The head closes the lower end of a buoy's underwater instrument and carries its six probe sockets and wiper. Datum is its wet lower face.
- **Tube above:** 100 mm outside, 90 mm sealing bore, a 91.5 mm mouth 12 mm deep, three radial M4 screws 8 mm in, at 90°, 217.5° and 322.5°; O-ring 85 × 3.
- **Sockets:** 17.9 mm bodies, 16 long, each with an O-ring 15 × 2, on a 64 mm circle at 30°, 150°, 195°, 240°, 300° and 345°; their leads' plugs are 12 mm across. A plate below keeps them in, held by three M4 screws on a 76 mm circle at the tube screws' angles.
- **Centre:** a wiper bearing with a 17.9 mm pilot, 7.5 long, which carries an O-ring 15 × 2, and an M14 × 1.5 stem that ends at z = 52.
- **Below:** a screw-on probe cage, M94 × 2.
- **Inside:** three M4 motor pillars on a 64 mm circle, at the tube screws' angles, and a small switch at 270°, on two M3 screws 13 mm apart, side by side, with their middle 18 mm from the axis.

It must be tight at 10 m depth. 30 a year.

Nearly every interface is round and on one axis, so the head is turned from acetal bar, which does not corrode and seals well. The six ports are bored afterwards on the mill.

From below come the M94 nose (12), a 100 mm flange (14) and a spigot (26), 52 in all. The O-ring groove, 85.2 across, squeezes the 3 mm cord to 2.4 in the tube. It sits 18 above the flange, inboard of the screws at 8, so those stay on the wet side. At 10 m, water presses the flange against the tube, and the screws carry none of it.

Each port is an 18 mm seat, 16.2 deep, then a 14.5 mm bore that passes the lead's plug. The step takes the water's push on the socket. Neighbouring seats keep 6.5 mm of wall.

The centre has an 18 mm bore, in which the pilot's O-ring seals, then M14 × 1.5 right through. All other tapped holes are blind, so none opens a leak.

CAD program (FreeCAD, mm):

```python
"""Sonde head. Here z = 0 is the flange's lower face, 12 above the wet lower face. Each port is a plain seat for a socket; the plug on the socket's lead passes the bore above it."""

import math
import FreeCAD as App
import Part
from FreeCAD import Vector

PILLAR_STUD = 8  # stud length
PITCH = {3: 0.5, 4: 0.7, 5: 0.8, 6: 1, 10: 1.5, 12: 1.5, 14: 1.5, 16: 1.5, 94: 2}
SONDE_D = 100
SONDE_SEAT = 90
SEAT_PLAY = 0.2
END_FLANGE, END_SPIGOT, END_SCREW, END_RING, END_GROOVE, END_GROOVE_W, LEAD_IN = 14, 26, 8, 18, 85.2, 4, 1
END_THREAD, PRY_D, PRY_W = 13, 95, 2.5
SONDE_MOUTH, MOUTH_L = 91.5, 12  # wider than the O-ring, which passes the screw holes untouched
NOSE_D, NOSE_L, NOSE_ROOT = 94, 12, 91  # M94 x 2 for the probe cage
END_H, HEAD_H = END_FLANGE + END_SPIGOT, NOSE_L + END_FLANGE + END_SPIGOT
PROBE_CIRCLE = 64
PARK, BRUSH_BAY, PORT_STEP = 270, 120, 45  # at rest the pad stands between two probes, and the brush opposite, in a bay where its trailing tips spring free
BAY = PARK - 180
PORTS = [(BAY + way * (BRUSH_BAY / 2 + k * PORT_STEP)) % 360 for way in (1, -1) for k in range(3)[::way]]
PILLARS = END_SCREWS = (BAY, PORTS[1] + PORT_STEP / 2, PORTS[4] - PORT_STEP / 2)  # between the ports
PORT_STEM = 16
PORT_SEAT, PORT_BORE, PORT_LEAD = PORT_STEM + 0.2, 14.5, 0.6
KEY_CIRCLE = 76
KEY_THREAD = 10
PILOT_D = 18
PILOT_L = 7.5
STEM_D = 14
PILLAR_CIRCLE, PILLAR_THREAD, HALL_THREAD = 64, PILLAR_STUD + 2, 10
HALL_AT = 18
HALL_SCREW = 6.5


def tan(angle):
    return math.tan(math.radians(angle))


def polar(r, angle):
    return r * math.cos(math.radians(angle)), r * math.sin(math.radians(angle))


def radial(angle, r, z):
    """A place on a cylinder of radius r, with its z pointing outward."""
    turn = App.Rotation(Vector(0, 0, 1), angle) * App.Rotation(Vector(0, 1, 0), 90)
    return App.Placement(Vector(*polar(r, angle), z), turn)


def turned(*outline):
    """A solid of revolution about z from its outline (radius, z)."""
    points = [Vector(r, 0, z) for r, z in outline]
    face = Part.Face(Part.makePolygon(points + points[:1]))
    return face.revolve(Vector(0, 0, 0), Vector(0, 0, 1), 360)


def tapped(d, depth):
    """A blind tapped hole below z = 0, drilled three pitches deeper than its thread."""
    core, floor = (d - PITCH[d]) / 2, -depth - 3 * PITCH[d]
    return turned((0, 1), (d / 2, 1), (d / 2, -depth), (core, -depth), (core, floor), (0, floor - core / tan(59)))


def sonde_end(*rim):
    """The end that closes the tube: a flange on z = 0 with the given rim, a groove to pry in, and a stepped spigot with three screws and, inboard of them, an O-ring groove."""
    step, spigot, pry = (SONDE_MOUTH - SEAT_PLAY) / 2, (SONDE_SEAT - SEAT_PLAY) / 2, END_FLANGE - PRY_W
    low, high = (END_FLANGE + END_RING + s * END_GROOVE_W / 2 for s in (-1, 1))
    blank = turned((0, 0), *rim, (PRY_D / 2, pry), (PRY_D / 2, END_FLANGE), (step, END_FLANGE), (step, END_FLANGE + MOUTH_L - LEAD_IN),
                   (spigot, END_FLANGE + MOUTH_L), (spigot, low), (END_GROOVE / 2, low), (END_GROOVE / 2, high), (spigot, high), (spigot, END_H - LEAD_IN), (spigot - LEAD_IN, END_H), (0, END_H))
    screw = tapped(4, END_THREAD)
    return blank.cut([screw.transformed(radial(a, step, END_FLANGE + END_SCREW).toMatrix()) for a in END_SCREWS])


HALL_SCREWS = [App.Rotation(Vector(0, 0, 1), PARK).multVec(Vector(HALL_AT, y, 0)) for y in (-HALL_SCREW, HALL_SCREW)]
PORT_SPOTS = [Vector(*polar(PROBE_CIRCLE / 2, a), 0) for a in PORTS]
KEY_SCREWS = [Vector(*polar(KEY_CIRCLE / 2, a), 0) for a in PILLARS]


def sonde_head_blank():
    """A threaded nose under the flange carries the probe cage."""
    face, r = -NOSE_L, NOSE_D / 2
    blank = sonde_end((SONDE_D / 2 - LEAD_IN, 0), (SONDE_D / 2, LEAD_IN), (SONDE_D / 2, END_FLANGE - PRY_W))
    nose = turned((0, face), (r - 1.5, face), (r, face + 1.5), (r, -END_GROOVE_W), (NOSE_ROOT / 2, -END_GROOVE_W), (NOSE_ROOT / 2, 0), (0, 0))
    centre = turned((0, face), (PILOT_D / 2 + 0.6, face), (PILOT_D / 2, face + 1.5), (PILOT_D / 2, face + PILOT_L + 1), (STEM_D / 2, face + PILOT_L + 1), (STEM_D / 2, END_H), (0, END_H))
    return blank.fuse(nose).removeSplitter().cut(centre)


blank, pillar, hall, key, seat = sonde_head_blank(), tapped(4, PILLAR_THREAD), tapped(3, HALL_THREAD), tapped(4, KEY_THREAD), PILOT_D / 2
port = turned((0, 0), (seat + PORT_LEAD, 0), (seat, PORT_LEAD / tan(30)), (seat, PORT_SEAT), (PORT_BORE / 2, PORT_SEAT), (PORT_BORE / 2, HEAD_H), (0, HEAD_H))
key = key.rotated(Vector(0, 0, 0), Vector(1, 0, 0), 180)
bottom, top = Vector(0, 0, -NOSE_L), Vector(0, 0, END_H)

holes = [port.translated(bottom + at) for at in PORT_SPOTS]
holes += [key.translated(bottom + at) for at in KEY_SCREWS]
holes += [pillar.translated(Vector(*polar(PILLAR_CIRCLE / 2, a), END_H)) for a in PILLARS]
holes += [hall.translated(top + at) for at in HALL_SCREWS]

result = blank.cut(holes).removeSplitter()
Part.show(result)
```
